A quarter turn of this plug opens or shuts a 5 mm vertical passage under vacuum. Distances run from the passage's centre line, positive to the rear. The seat is 10.5 mm across at zero, narrows 1 in 6 to the rear, opens at the body's front at -9.5 and ends on a flat at 6.5. On that flat turns a 3 mm stop washer with a 9.3 mm hole narrowed to 6.8 mm between flats; behind it a spring, 9.5 mm long when fitted, pulls the plug home with 26 N through an M6 washer and cap nut. A 5 mm round lever enters from the side at -23, 7 mm deep. The plug runs in grease, is taken out for cleaning and is sterilised at 180 °C. 2,400 a year.

The body's seat is stainless too, and 316L galls on itself. The plug is turned from 316L, its taper ground and then hard chromed.

The cross bore is 5 mm, equal to the passage. When shut, about 3 mm of seat remains round the plug between its openings and the body's. The taper stops at 5.5, 1 mm short of the rear flat, so the spring can draw the plug deeper as it wears.

Behind the taper is a 9 mm stem with flats 6.5 mm apart, which turns the stop washer. It ends in a shoulder at 19. The M6 nut tightens against that shoulder, so the spring's length, and with it the friction, does not depend on the fitter.

In front, a 13 mm hub gives the lever a hole 8 mm deep. The hole is 4.97 mm for a press fit and is countersunk. It lies parallel to the cross bore, so the lever shows which way the passage runs.

CAD program (FreeCAD, mm):

```python
"""Valve plug. The taper is hard chromed, and runs in silicone grease in its lapped seat"""

from math import radians, tan
import FreeCAD as App
import Part
from FreeCAD import Vector

EDGE = 0.5
WAY_D, SEAT_D, TAPER = 5, 10.5, 1 / 6
HUB_D, HUB_FRONT, HUB_BACK = 13, -27, -10.5
CONE_END = 5.5
STEM_D = 9
STEM_AF = 6.5
STEM_END = 19
TAIL_D = 6
TAIL_L = 8
RELIEF_D, RELIEF_L, RELIEF_Z = 4.6, 1.5, STEM_END + 1.2  # the land before it centres the washer
LEVER_Y = -23
LEVER_IN, LEVER_HOLE, LEVER_SINK = 7, 4.97, 6.4  # the knurled end of the cold-drawn lever


def turned(corners):
    """A body of revolution about z from (diameter, z) corners."""
    points = [Vector(d / 2, 0, z) for d, z in corners]
    face = Part.Face(Part.makePolygon(points + points[:1]))
    return face.revolve(Vector(0, 0, 0), Vector(0, 0, 1), 360)


def drilled(d, top, bottom):
    """A drilled hole along z, with its point below the full diameter."""
    return turned([(0, top), (d, top), (d, bottom), (0, bottom - d / 2 / tan(radians(59)))])


def seat(y):
    """Diameter of the tap's taper, which narrows toward the rear."""
    return SEAT_D - TAPER * y


TAIL_END = STEM_END + TAIL_L
PLUG = [
    (RELIEF_D, TAIL_END),
    (TAIL_D, TAIL_END - (TAIL_D - RELIEF_D) / 2),
    (TAIL_D, RELIEF_Z + RELIEF_L),
    (RELIEF_D, RELIEF_Z + RELIEF_L),
    (RELIEF_D, RELIEF_Z),
    (TAIL_D, RELIEF_Z),
    (TAIL_D, STEM_END),
    (STEM_D, STEM_END),
    (STEM_D, CONE_END),
    (seat(CONE_END), CONE_END),
    (seat(HUB_BACK), HUB_BACK),
    (HUB_D, HUB_BACK),
    (HUB_D, HUB_FRONT + EDGE),
    (HUB_D - 2 * EDGE, HUB_FRONT),
]
LEVER_ROOT = HUB_D / 2 - LEVER_IN

plug = turned([(0, TAIL_END), *PLUG, (0, HUB_FRONT)])
plug = plug.cut(Part.makeCylinder(WAY_D / 2, HUB_D, Vector(-HUB_D / 2, 0, 0), Vector(1, 0, 0)))
for x in (-STEM_AF / 2 - STEM_D, STEM_AF / 2):
    plug = plug.cut(Part.makeBox(STEM_D, STEM_D, STEM_END - CONE_END, Vector(x, -STEM_D / 2, CONE_END)))

lever = App.Placement(Vector(0, 0, LEVER_Y), App.Rotation(Vector(0, 1, 0), 90)).toMatrix()
hole = drilled(LEVER_HOLE, HUB_D, LEVER_ROOT - 1)
sink = turned([(0, HUB_D / 2), (LEVER_SINK, HUB_D / 2), (0, (HUB_D - LEVER_SINK) / 2)])
plug = plug.cut(hole.transformed(lever)).cut(sink.transformed(lever))

result = plug.removeSplitter()
Part.show(result)
```
